A motor stands upright on a robot's wrist, with its plug and cable exposed. It needs an enclosure that hands can push against.

- Datum: z = 0 on the shelf under the motor, z up its axis, x forward.
- Motor: 46 mm across, top face at z = 43. Four M3 threads lie 2 mm below that face on a 38.5 mm circle at 45° to x, each 7.5 mm deep.
- Plug: on the rear side, 11 mm wide, reaching x = −27 between z = 36 and 40.3. Its flat cable, 4.5 x 2.2 mm, runs down the motor at x = −25 and through the shelf.
- Shelf outline: an oval 52 mm wide with end centres at x = 0 and −7. The enclosure should carry this outline on, because the forearm comes close behind it when the wrist pitches up.
- The motor's case may reach 60 °C. The enclosure carries no working load.
- Needed: 200 a year.

The plug decides the shape. A round cup large enough for a plug at x = −27 would overhang the shelf on the other sides, so the cup keeps the shelf's oval: 52 mm wide, 59 mm long and 48 mm high.

Inside, an oval pocket leaves 0.2 mm round the motor's front and a 2.8 mm wall. At the rear it reaches x = −30.2, which gives the cable 7 mm beside the motor and about 2.5 mm behind the plug's corners.

PETG stands the 60 °C case. It prints top down, so the pocket opens upward and needs no support inside. The upper rim is bevelled by 2 mm and blended, for the hand and for the bed.

The top is 5 mm thick. The screw heads are sunk 3 mm, flush with the surface, with 2 mm of plastic under them. M3x10 screws then have 6 mm in the motor's 7.5 mm threads.

The part in build123d (millimetres):

```python
"""Motor cup. z = 0 is its rim, on the shelf; z runs up the motor's axis."""

import math
from types import SimpleNamespace
from build123d import *

FIT = 0.2                                # round the motor's front, on the pocket's radius
CLEAR = {2: 2.4, 2.5: 2.9, 3: 3.4, 4: 4.5, 5: 5.5}
HEAD_BORE = 6.2
REAR_PCD = 38.5
BELL_T = 1.5
PLANET_BUSH_WALL = 1
KEY_D = 2.5
KEY_LENGTH = 5
OUTPUT_GRIP = 0.025                      # a fit inside the motor; the cup does not depend on it


def ring(radius, count, start=0):
    return [polar(radius, start + 360 * k / count) for k in range(count)]


def polar(radius, angle, about=(0, 0)):
    return about[0] + radius * math.cos(math.radians(angle)), about[1] + radius * math.sin(math.radians(angle))


def module_sizes(**given):
    m = SimpleNamespace(**given)
    m.r, m.front = m.d / 2, m.length - 1
    m.case_bore = m.d - 3.5
    m.motor_bore = m.case_bore - 0.3
    m.head_d = m.bearing_bore + 2
    m.gear_z1 = m.front - 1 - m.bearing_w
    m.gear_z0 = m.gear_z1 - m.gear_w
    m.spigot_z = m.gear_z0 - m.bearing_w
    m.carrier_z = m.spigot_z - 1
    m.bell_z = m.carrier_z - 0.5 - BELL_T
    m.post_z = m.bell_z - 1.2
    m.radial_z = (m.spigot_z + m.seam) / 2
    m.radial_angles = [360 / m.radial_screws * (k + 0.5) for k in range(m.radial_screws)]
    m.gear_bore = m.bearing_d - OUTPUT_GRIP
    m.keys, m.key_z = ring((m.gear_bore + KEY_D) / 2 - m.key_depth, 2), m.gear_z0 + KEY_LENGTH + 0.3
    m.annulus = m.sun + 2 * m.planet
    m.ratio = 1 + m.annulus / m.sun
    m.planet_bore = m.pin_d + 2 * PLANET_BUSH_WALL
    m.pins = ring((m.sun + m.planet) * m.module / 2, 3)
    m.posts = ring(m.post_circle / 2, 3, 60)
    m.output_holes = ring(m.output_pcd / 2, 6, 30)
    m.dowels = [polar(m.output_pcd / 2, a) for a in (60, -60)]
    m.front_holes = ring(m.front_pcd / 2, m.front_count, m.front_start)
    return m


SMALL = module_sizes(name="Small", d=46, length=44, seam=35, bearing_bore=30, bearing_d=37, bearing_w=4, gear_w=6, module=0.3, sun=12, planet=42,
                     pin_d=3, pin_length=14, shank_d=3, key_depth=1.25, post_circle=21.6, post_d=5.6, output_pcd=24, front_pcd=41.5, front_count=4, front_start=45,
                     radial_screws=8, stator_d=36, rotor_d=41.4, slots=18, poles=20, plug_x=27, rated=1.8, peak=6, rpm=430)
REAR_HOLES = ring(REAR_PCD / 2, 4, 45)
EDGE = 2
CUP_R, CUP_BULGE, CUP_TOP, CUP_SEAT = 26, 7, 5, 2
ADD = Mode.ADD
CUT = Mode.SUBTRACT
ON_BASE = (Align.CENTER, Align.CENTER, Align.MIN)


def rods(points, d, z0, z1, mode=ADD, plane=Plane.XY):
    with Locations(*[plane.location * Pos(x, y, min(z0, z1)) for x, y in points]):
        Cylinder(d / 2, abs(z1 - z0), align=ON_BASE, mode=mode)


def bores(points, d, z0, z1, plane=Plane.XY):
    rods(points, d, z0, z1, CUT, plane)


def prism(sketch, z0, z1, mode=ADD, plane=Plane.XY):
    extrude(sketch.moved(plane.offset(z0).location), z1 - z0, dir=plane.z_dir, mode=mode)


def counterbored(points, face, seat, far, plane=Plane.XY):
    bores(points, CLEAR[3], face, far, plane)
    bores(points, HEAD_BORE, face, seat, plane)


def soften(part, z, size=EDGE):
    """Rounds the rim of the face at z: a bevel, which prints on the bed, blended into the side."""
    face = part.faces().filter_by(Plane.XY).sort_by(lambda f: abs(f.center().Z - z))[0]
    inward = math.copysign(size, part.part.center().Z - z)
    chamfer(face.outer_wire().edges(), size)
    fillet([e for e in part.edges() if all(abs((e @ t).Z - z - inward) < 1e-4 for t in (0, 0.5, 1))], min(1.5 * size, 2 * (part.part.bounding_box().size.Z - size)))


def oval(a, b, radius):
    with BuildSketch() as sketch:
        SlotCenterPoint(((a[0] + b[0]) / 2, (a[1] + b[1]) / 2), b, 2 * radius)
    return sketch.sketch


with BuildPart() as part:
    prism(oval((0, 0), (-CUP_BULGE, 0), CUP_R), 0, SMALL.front + CUP_TOP)
    soften(part, SMALL.front + CUP_TOP)
    prism(oval((0, 0), (-CUP_BULGE, 0), SMALL.r + FIT), 0, SMALL.front, CUT)
    chamfer(part.faces().sort_by(Axis.Z)[0].inner_wires()[0].edges(), 0.5)
    counterbored(REAR_HOLES, SMALL.front + CUP_TOP, SMALL.front + CUP_SEAT, SMALL.front)

result = part.part
```
